Please design the sacrificial stop for a robot's wrist pitch axis. If the hand overruns, the stop must take 63 J within 5 mm and then be replaced.

It stands in a drilled pocket in the hand's fork. The pocket is 24 mm across with a 118° drill point and an M4 thread, 8 deep, at its centre. Heights count from where the cone is 6 mm wide. The wrist's neck meets the stop at height 17, about 4° off square, and may press it down to 12, where it is square. The contact is about 80 mm from the pitch axis, whose drive peaks at 150 N·m and is cut by then.

The stop has to centre itself in the pocket and leave room to deform. Coolant can reach it. There are two in each robot: 800 a year and spares.

63 J in 5 mm means a mean force of 12.6 kN, far above the drive's 150 / 0.08 = 1.9 kN. A short folding tube does that in very little room.

It is turned from 6061-T6: 18 mm outside, 1.5 mm wall, 17 mm long. The wall's section is 78 mm², and I expect it to fold at about 13 kN, so 65 J. That margin is thin and has to be tested.

The foot is a cone from 6 to 18 mm with the drill's own 118°, so it centres in the pocket without a second machined seat. The tube then stands 3 mm clear of the pocket's wall all round, which leaves room for the folds. The floor reaches up to 5 mm, and an M4 screw through it holds the tube. The mouth thins over its last 2 mm to start the first fold.

CAD program (FreeCAD, mm):

```python
"""Wrist crush tube."""

import math
import FreeCAD as App
import Part
from FreeCAD import Vector

CLEAR = {3: 3.4, 4: 4.5, 5: 5.5, 6: 6.6, 8: 9, 10: 11, 12: 13.5, 20: 22}
WRIST_CRUSH = {"d": 18, "wall": 1.5, "length": 17, "floor": 5, "tip": 6}  # the foot is a cone down to the tip diameter, which centres the tube in a drilled pocket
CRUSH_M = 4
DRILL_POINT = 118


def turned(profile):
    """Revolves corners (diameter, z) about the z axis."""
    points = [Vector(d / 2, 0, z) for d, z in profile]
    half = Part.Face(Part.makePolygon(points + points[:1]))
    return half.revolve(Vector(0, 0, 0), Vector(0, 0, 1), 360)


def ring(outside, inside):
    """A closed profile from an outside and an inside that both run toward +z."""
    return [*outside, *inside[::-1]]


def crush_cone(size, d):
    """The corner at diameter d of the cone that a tube's foot and its pocket share."""
    return d, (d - size["tip"]) / 2 / math.tan(math.radians(DRILL_POINT / 2))


def crush_profile(size):
    hole, d = CLEAR[CRUSH_M], size["d"] - 2 * size["wall"]
    foot = [crush_cone(size, size["tip"]), crush_cone(size, size["d"])]
    outside = [*foot, (size["d"], size["length"] - 2), (size["d"] - 2, size["length"])]
    inside = [(hole, 0), (hole, size["floor"]), (d, size["floor"]), (d, size["length"])]
    return outside, inside


size = WRIST_CRUSH

tube = turned(ring(*crush_profile(size)))  # its thinned mouth starts the first fold

result = tube
Part.show(result)
```
